- Keeps hose water (IPX6) out of the joint between the two halves of a garden robot's electronics box.
- Each half has a groove 3.7 mm wide and 1.2 mm deep. The flanges close face to face.
- Groove centre line, half of a symmetrical loop, in mm from the centre line and the rear axle: (146.6, −374.6) with radius 32.6; (146.6, −176.2), radius 24.6; (100.6, −126.2), radius 15.4, bending inward; (100.6, 116.6), radius 24.6.
- Fourteen screws outside the groove pull the flanges together. The plastic flanges can bow slightly between them.
- Stays shut for years outdoors, but must seal again after a workshop has opened the box.
- 60,000 a year.

The closed grooves leave a channel 3.7 by 2.4 mm. A round cord of 3 mm is squeezed by 0.6 mm, a fifth of its height. That leaves some squeeze where the flanges bow. The cord's section is 7.1 mm² in a channel of 8.9 mm², so it fills 80% and the rubber has room to spread; a channel filled solid would hold the flanges apart.

I choose silicone because it takes little permanent set and stays soft in the cold, so it can be used again after service.

The loop is pressed endless in a flat mould, in the shape of the groove. Cut cord would be cheaper to tool, but its glued joint is a likely leak, and somebody would have to coax it round eight corners. A moulded loop drops into place.

CAD program (OpenSCAD, mm):

```openscad
// Main seal.

$fn = 96;

TUB = [[142, -370, 28], [142, -178, 20], [96, -128, 20], [96, 112, 20]];  // the left half of the room, at the rim
SEAL_OUT = 4.6;
SEAL_D = 3;

function unit(v) = v / norm(v);
function xy(p) = [p.x, p.y];

function tub_outline() = concat(TUB, [for (i = [len(TUB) - 1 : -1 : 0]) [-TUB[i].x, TUB[i].y, TUB[i][2]]]);

// Stations [centre, radius, angle] round the corners (x, y, radius) of a counterclockwise outline,
// with its sides moved out by grow; the radius is negative at inner corners.
function stations(points, grow = 0) = let (n = len(points)) [
    for (k = [0 : n - 1])
        let (
            corner = xy(points[k]),
            come = unit(corner - xy(points[(k + n - 1) % n])),
            go = unit(xy(points[(k + 1) % n]) - corner),
            along = (come + go) / (1 + come * go),
            out = [along.y, -along.x],
            turn = atan2(cross(come, go), come * go),
            r = sign(turn) * points[k][2],
            start = atan2(come.y, come.x) - 90,
            steps = ceil($fn * abs(turn) / 360)
        )
        for (i = [0 : steps])
            [corner - out * r, r + grow, start + turn * i / steps]
];

// A round cord of diameter d, swept along the closed path.
module cord(path, d) {
    n = len(path);
    m = $fn;
    points = [
        for (s = path, j = [0 : m - 1])
            let (t = 360 * j / m, r = s[1] + d / 2 * cos(t))
            [s[0].x + r * cos(s[2]), s[0].y + r * sin(s[2]), d / 2 * sin(t)]
    ];
    faces = [
        for (i = [0 : n - 1], j = [0 : m - 1])
            let (
                a = i * m,
                b = (i + 1) % n * m,
                up = (j + 1) % m
            )
            each [[a + j, a + up, b + up], [a + j, b + up, b + j]]
    ];
    polyhedron(points = points, faces = faces, convexity = 6);
}

module main_seal() {
    cord(stations(tub_outline(), grow = SEAL_OUT), SEAL_D);
}

main_seal();
```
